- Houses the two springs that help a robot's arm up. It hangs from the elbow, and a rod is drawn out of its lower end.
- Datum: hanging pivot; depths along the axis, arm upright.
- Head on top: joint face at 108, spigot 203.85 × 6, eight M10 on a 228 circle.
- Springs: outer 192 across, 20 wire, from 140 down, 613 long; inner 140 across, 15 wire, from 150 down, 593 long. They push down.
- Moving spring seat: 195 across.
- Rod guide: tube pressed into a 68 bore over 60 mm, with a 10 mm flange below.
- The rod's nut comes up to 814. The robot's arm passes 138 from the axis.
- Load: 9.7 to 18.9 kN at every cycle. The rod's 238 mm stroke draws in 0.38 litre of air.
- Side port in the collar: closed by an M10 × 1 screw plug, DIN 908.
- Dusty. 200 a year.

The springs fix the floor: 140 + 613 = 753 for the outer and 150 + 593 = 743 for the inner. The floor is therefore cast in steps, 148 and 106 across, which also centre the springs from inside. With the guide's boss and the bolted collar, that makes a cored sand casting in ductile iron simpler than a tube with welded ends.

The bore stays as cast at 200, since nothing slides on it: the seat is 195 and the guide steers the rod. The wall is 12, and 18,900 / (π × 212 × 12) is only 2.4 MPa, so it could be thinner for strength alone.

The collar is 254 across for the M10 threads and clears the arm by 11. The floor is 26 thick, with its boss faced at 781, so the guide's flange ends at 791, well above the nut. Four M10 × 1 ports in the floor take breathers. A fifth threaded port is in the collar, 144 down, because an M10 hole lies right above it. That hole is drilled to 134.5 at full diameter, and its point ends at 136. The port's 9 mm bore begins at 139.5, which leaves 3.5 mm of iron under the drill's point. With the port 6 mm higher, its bore would begin at 133.5 and break into the hole.

CAD program (FreeCAD, mm):

```python
"""Balancer barrel."""

import math
import FreeCAD as App
import Part
from FreeCAD import Vector

DRAFT = 1.5  # degrees on cast walls
STOCK = 3  # on cast faces that are machined
LEAD_IN = 0.8  # chamfer on seats, pilots and shaft ends
THREADS = {10: (1.5, 8.5)}  # pitch, tap drill
DRILL_POINT = 140
UP = Vector(0, 0, 1)
DOWN = Vector(0, 0, -1)
NEAR = Vector(0, -1, 0)


def revolved(*points):
    """A round piece about z from half its section, as (diameter, z) or (diameter, z, radius)."""
    corners = [Vector(p[0] / 2, 0, p[1]) for p in points]
    bends = []
    for k, corner in enumerate(corners):
        if len(points[k]) == 2:
            bends.append([corner])
            continue
        radius = points[k][2]
        before = (corners[k - 1] - corner).normalize()
        after = (corners[(k + 1) % len(corners)] - corner).normalize()
        half = before.getAngle(after) / 2
        setback = radius / math.tan(half)
        middle = (before + after).normalize() * (radius / math.sin(half) - radius)
        bends.append([corner + before * setback, corner + middle, corner + after * setback])
    edges = []
    for k, bend in enumerate(bends):
        if len(bend) == 3:
            edges.append(Part.Arc(*bend).toShape())
        edges.append(Part.LineSegment(bend[-1], bends[(k + 1) % len(bends)][0]).toShape())
    return Part.Face(Part.Wire(edges)).revolve(Vector(0, 0, 0), UP, 360)


def ring(count, radius, z=0, start=0):
    """Points on a level bolt circle."""
    angles = [math.radians(start + 360 * k / count) for k in range(count)]
    return [Vector(radius * math.cos(a), radius * math.sin(a), z) for a in angles]


def placed(tool, out, at):
    """Copies of a tool at each point, its z axis turned to out."""
    turn = App.Rotation(UP, out)
    return [tool.transformed(App.Placement(p, turn).toMatrix()) for p in at]


def facing(out, at, d):
    """A round pad cut down to its height."""
    return placed(Part.makeCylinder(d / 2, 2 * STOCK), out, at)


def bore(out, at, d, depth):
    """A flat-bottomed or through bore, finished to size, with a lead-in."""
    return placed(revolved((0, -depth), (d, -depth), (d, -LEAD_IN), (d + 2 * LEAD_IN, 0), (0, 0)), out, at)


def tapped(out, at, d, depth, fine=0, drilled=0):
    """A tapped hole; depth is that of the thread, and the drill goes three pitches on, or as far as drilled."""
    pitch = fine or THREADS[d][0]
    drill = d - fine if fine else THREADS[d][1]
    drilled = drilled or depth + 3 * pitch
    tool = revolved((0, -drilled - point_of(drill)), (drill, -drilled), (drill, -depth), (d, -depth), (d, 0), (0, 0))
    return placed(tool, out, at)


def point_of(drill):
    return drill / 2 / math.tan(math.radians(DRILL_POINT / 2))


GREASE_PLUG = (10, 1)  # DIN 908: thread, pitch

BARREL_D, BARREL_BORE, BARREL_END, BARREL_FLOOR = 224, 200, -779, 26
COLLAR_D, COLLAR_Z, HEAD_Z = 254, (-192, -165), -108
HEAD_CIRCLE = 228
HEAD_RECESS = 204
GUIDE_OD = 68
GUIDE_LENGTH = 60
GUIDE_BOSS = 82
SEAT_Z, SEAT_STEP = BARREL_END + BARREL_FLOOR, 10  # the springs stand on steps in the barrel's floor
OUTER_PILOT = 192 - 2 * 20 - 2  # inside the springs: outside diameter, wire, play
INNER_PILOT = 140 - 2 * 15 - 2
PLUG_Z = -144

HEAD_SEAT = bore(UP, [Vector(0, 0, HEAD_Z)], HEAD_RECESS, 8)
HEAD_TAPS = tapped(UP, ring(8, HEAD_CIRCLE / 2, HEAD_Z), 10, 22)
GUIDE_FACING = facing(DOWN, [Vector(0, 0, BARREL_END - 2)], 80)
GUIDE_BORE = bore(DOWN, [Vector(0, 0, BARREL_END - 2)], GUIDE_OD, GUIDE_LENGTH + 3)
BARREL_VENTS = tapped(DOWN, ring(4, 47, BARREL_END - 2, 45), GREASE_PLUG[0], 12,
                      fine=GREASE_PLUG[1], drilled=BARREL_FLOOR + 2 * SEAT_STEP + 6)
BARREL_PLUG_TAP = tapped(NEAR, [Vector(0, -COLLAR_D / 2 - 3, PLUG_Z)], GREASE_PLUG[0], 12,
                         fine=GREASE_PLUG[1], drilled=34)  # passes under the point of a head screw's hole


def barrel_outer():
    slope = math.tan(math.radians(DRAFT))
    barrel = revolved((0, BARREL_END - 20), (BARREL_D, BARREL_END - 20), (BARREL_D, COLLAR_Z[0], 8),
                      (COLLAR_D, COLLAR_Z[1], 4), (COLLAR_D, HEAD_Z), (0, HEAD_Z))

    # the end is drafted to either side of the parting at y = 0
    x, y, low = -COLLAR_D, COLLAR_D, BARREL_END - 1.5
    side = Part.makePolygon([Vector(x, 0, low), Vector(x, y, low + y * slope), Vector(x, y, 0),
                             Vector(x, -y, 0), Vector(x, -y, low + y * slope), Vector(x, 0, low)])
    barrel = barrel.common(Part.Face(side).extrude(Vector(2 * COLLAR_D, 0, 0)))
    rim = [e for e in barrel.Edges if isinstance(e.Curve, Part.Ellipse) and e.CenterOfMass.z < COLLAR_Z[0]]
    barrel = barrel.makeFillet(4, rim)

    pad = revolved((0, BARREL_END - 2 - STOCK), (76, BARREL_END - 2 - STOCK), (79, BARREL_END + 2), (0, BARREL_END + 2))

    y_from, y_to = 18 - COLLAR_D / 2, -COLLAR_D / 2 - 3
    height = y_from - y_to
    boss = Part.makeCone(21, 21 - height * slope, height, Vector(0, y_from, PLUG_Z), NEAR)
    boss = boss.makeFillet(2, [e for e in boss.Edges if e.BoundBox.YMax < y_to + 0.01])
    return barrel.fuse(pad).fuse(boss).removeSplitter()


def barrel_hollow():
    guide_top, step, pilot = BARREL_END + GUIDE_LENGTH - 2, SEAT_Z + SEAT_STEP, SEAT_Z + 2 * SEAT_STEP
    cored = GUIDE_OD - 9
    return revolved((0, BARREL_END - 61), (cored, BARREL_END - 60), (cored, guide_top), (GUIDE_BOSS, guide_top, 3),
                    (GUIDE_BOSS + 1, pilot, 1), (INNER_PILOT - 2, pilot, 1), (INNER_PILOT - 2, step, 2),
                    (OUTER_PILOT - 2, step, 1), (OUTER_PILOT - 2, SEAT_Z, 2), (BARREL_BORE, SEAT_Z, 3),
                    (BARREL_BORE, HEAD_Z + 120), (0, HEAD_Z + 123))


barrel = barrel_outer().cut(barrel_hollow())
for tools in (HEAD_SEAT, HEAD_TAPS, GUIDE_FACING, GUIDE_BORE, BARREL_VENTS, BARREL_PLUG_TAP):
    barrel = barrel.cut(tools)

result = barrel
Part.show(result)
```
